The rear bearing of a servo motor locates the shaft lengthwise, so its outer ring must be clamped into its seat from behind.

- Datum: the ring's rear face, on the shaft axis; plus is rearwards; mm.
- Outer ring: 26 across; its face extends inwards to 21.6, where a rubber seal begins that must not be touched.
- The hub round the ring lies at −0.15.
- Three M2.5 cap screws on a 31.6 circle, at 60, 180 and 300°. They pass through the hub and hold the brake on its far side as well.
- A circlip on the shaft turns within a 16.2 circle, just behind the face.
- An encoder's locating ring, 36.5 inside, begins at 2.2; the posts round it leave 38 free.
- Axial load: 90 N rearwards.
- 6,000 a year, in a dry room.

Only 2.2 mm is free in front of the encoder's locating ring, so this is a flat ring punched from hardened strip. Spring steel suits the job: the bearing stands 0.15 mm proud of its hub, and the screws bend the plate slightly over it, so clamping force remains after small settling.

The thickness is 1.2 mm, which leaves 1 mm to the encoder. The 22.5 mm hole clears the rubber seal by 0.45 mm a side and still covers 1.75 mm of the steel ring. The circlip turns freely inside it.

The outside is 37.4 mm, just under the 38 mm that the encoder's posts leave free, and keeps about 1.5 mm of metal outside the screw holes. Those are 2.7 mm, a plain clearance for M2.5. The heads end 36.1 mm across, so they pass inside the encoder's locating ring.

The ring has the same form on both faces and can be fitted either way up.

CAD program (build123d, mm):

```python
"""Bearing retainer."""

import math
from build123d import *

TIE_CLEAR = 2.7
RETAINER_OD, RETAINER_ID, RETAINER_T = 37.4, 22.5, 1.2
BRAKE_CIRCLE = 31.6
BRAKE_ANGLES = (60, 180, 300)


def polar(radius, angle):
    return radius * math.cos(math.radians(angle)), radius * math.sin(math.radians(angle))


BRAKE_SCREWS = [polar(BRAKE_CIRCLE / 2, a) for a in BRAKE_ANGLES]

with BuildPart() as retainer:
    with BuildSketch():
        Circle(RETAINER_OD / 2)
        Circle(RETAINER_ID / 2, mode=Mode.SUBTRACT)
        with Locations(*BRAKE_SCREWS):
            Circle(TIE_CLEAR / 2, mode=Mode.SUBTRACT)
    extrude(amount=RETAINER_T)

result = retainer.part
```
